- Holds one end of a slide's drive belt and sets its tension.
- Belt: 25 wide, toothed side down. Its back is the height datum.
- A toothed clamp plate below, 30 x 28, presses the belt up with two M4 screws on the centreline, 15 apart lengthwise.
- Saddle: a flat face with M4 threads at ±6 across, 3.75 above the datum; plain metal out to ±16. Its overhang lies 7.5 above the datum.
- Gap to the saddle when new: 3.5 mm, all of it available for take-up.
- Pull: up to 875 N, away from the saddle.
- The setting must not creep under a pull that changes with every move.
- Tools reach it only from the end away from the saddle.
- Two per slide, 1,000 a year.

All adjustment has to happen from one end, so every adjusting screw runs lengthwise. Two M4 screws pass through 4.5 mm holes and pull the block toward the saddle. Two M3 set screws at ±11 mm push against the saddle's face and lock the setting. Their thread is only the last 9 mm; the rest is 3.4 mm clearance for the key.

The block fills the 7.5 mm under the overhang. The belt pulls below the screws and would tip the outer end up, and the overhang stops that. The plan is 30 x 28 mm, the same as the clamp plate, with two M4 threads for the belt.

Through the most drilled section about 130 mm² remains, so 875 N is under 7 MPa. It is milled from 6061-T6 flat bar, with the long holes drilled in a jig.

The part in build123d (millimetres):

```python
"""Belt adjuster. The saddle lies toward -x. Its tension and lock screws are all turned from +x, the only end that tools reach."""

from build123d import *

CLEAR = {3: 3.4, 4: 4.5, 5: 5.5}
ADJUSTER = (30, 28, 7.5)
ADJUSTER_R = 1
BELT_SCREWS = (-7.5, 7.5)  # along the adjuster
TENSION_Y = 6
LOCK_Y = 11  # two set screws push against the saddle and lock the two that pull
LOCK_THREAD = 9
DOWN = (Align.CENTER, Align.CENTER, Align.MAX)
X = Vector(1, 0, 0)


def facing(way, *points):
    """Places whose z points that way."""
    return [Plane(origin=point, z_dir=way).location for point in points]


def drilled(d, depth):
    Cylinder(d / 2, depth, align=DOWN, mode=Mode.SUBTRACT)


length, width, thick = ADJUSTER
with BuildPart() as adjuster:
    with BuildSketch():
        RectangleRounded(length, width, ADJUSTER_R)
    extrude(amount=thick)
    with Locations(*[(x, 0, thick) for x in BELT_SCREWS]):
        drilled(4, thick)
    with Locations(*facing(X, *[(length / 2, side * TENSION_Y, thick / 2) for side in (-1, 1)])):
        drilled(CLEAR[4], length)
    with Locations(*facing(X, *[(length / 2, side * LOCK_Y, thick / 2) for side in (-1, 1)])):
        drilled(CLEAR[3], length - LOCK_THREAD)
        drilled(3, length)

result = adjuster.part
```
